- Holds an M16 levelling screw under the heated plate of a bonding table.
- It is welded into a square tube, 50 high with a 6 wall, through 28 holes in line in both walls. Heights are from the tube's top face.
- The plate's underside is at 60. There the screw's capped end takes up to 4 kN down, and 1.2 kN sideways as the plate grows and shrinks.
- The cap's skirt hangs down to 40, and up to 3 lower when levelled.
- A sheet pan with a 46 hole lies from 0 to 2; above it, insulation leaves a 38 hole.
- The screw enters from below and is locked there by an M16 nut, 24 across flats.
- Made at 400 a year.

The sideways drag decides this part, because it bends the screw just above the thread. Gripped level with the tube's top, the screw would see 1.2 kN x 60 = 72 N m, or 295 MPa on its 244 mm³ core. So I carry the thread up through a collar 15 high: the lever drops to 45 and the bending stress to 221 MPa, with 28 more from the 4 kN. The collar is 34 across, which clears the 38 hole in the insulation and rests on the tube's top wall, so the weld doesn't carry the 4 kN alone.

Only the top 28 is threaded. Below, the bore is relieved to 17.5, so the lock nut stretches a free length of screw and draws it against the upper thread. The drill's cone at the end of the relief leads the screw in. The stem is 27.8, an easy fit for welding, and stands 2 out below, so the nut bears on the bush and not on the tube.

It is all round work, turned from mild steel bar that welds readily.

The part in build123d (millimetres):

```python
"""Jack bush. Here z = 0 is the tube's underside; the brief's heights start at the tube's top face, z = 50."""

from build123d import *

TUBE_W = 50
WELD_PLAY = 0.2  # of a bush, dowel or cap in its seat
JACK_BUSH_D = 28
JACK_THREAD, JACK_THREAD_L, JACK_CLEARANCE, JACK_COLLAR_D, JACK_COLLAR_T, JACK_BUSH_OUT = 16, 28, 17.5, 34, 15, 2
JACK_BUSH_TOP = TUBE_W + JACK_COLLAR_T
JACK_THREAD_Z = JACK_BUSH_TOP - JACK_THREAD_L  # the thread holds the screw close under its cap, which the growing plate drags to and fro
DRILL_POINT, LEAD_IN = 0.3, 1  # a 118 degree point, in diameters; the chamfer on turned ends
CUT = Mode.SUBTRACT


def disc(d, z0, z1, at=((0, 0),), plane=Plane.XY, mode=Mode.ADD):
    """Round bosses between two levels of a plane."""
    with BuildSketch(plane.offset(z0)) as outline:
        with Locations(*at):
            Circle(d / 2)
    extrude(outline.sketch, z1 - z0, mode=mode)


def holes(d, z0, z1, at=((0, 0),), plane=Plane.XY):
    disc(d, z0, z1, at, plane, CUT)


def rim(part, level):
    """The outer edges of the piece's lowest (0) or highest (-1) face."""
    return part.faces().sort_by(Axis.Z)[level].outer_wire().edges()


with BuildPart() as p:
    disc(JACK_BUSH_D - WELD_PLAY, -JACK_BUSH_OUT, TUBE_W)
    disc(JACK_COLLAR_D, TUBE_W, JACK_BUSH_TOP)
    chamfer(rim(p, 0), LEAD_IN)
    holes(JACK_THREAD, JACK_THREAD_Z, JACK_BUSH_TOP)
    holes(JACK_CLEARANCE, -JACK_BUSH_OUT, JACK_THREAD_Z)
    with Locations((0, 0, JACK_THREAD_Z)):  # the drill's point leads the screw into the thread
        Cone(JACK_CLEARANCE / 2, 0, DRILL_POINT * JACK_CLEARANCE, align=(Align.CENTER, Align.CENTER, Align.MIN), mode=CUT)

result = p.part
```
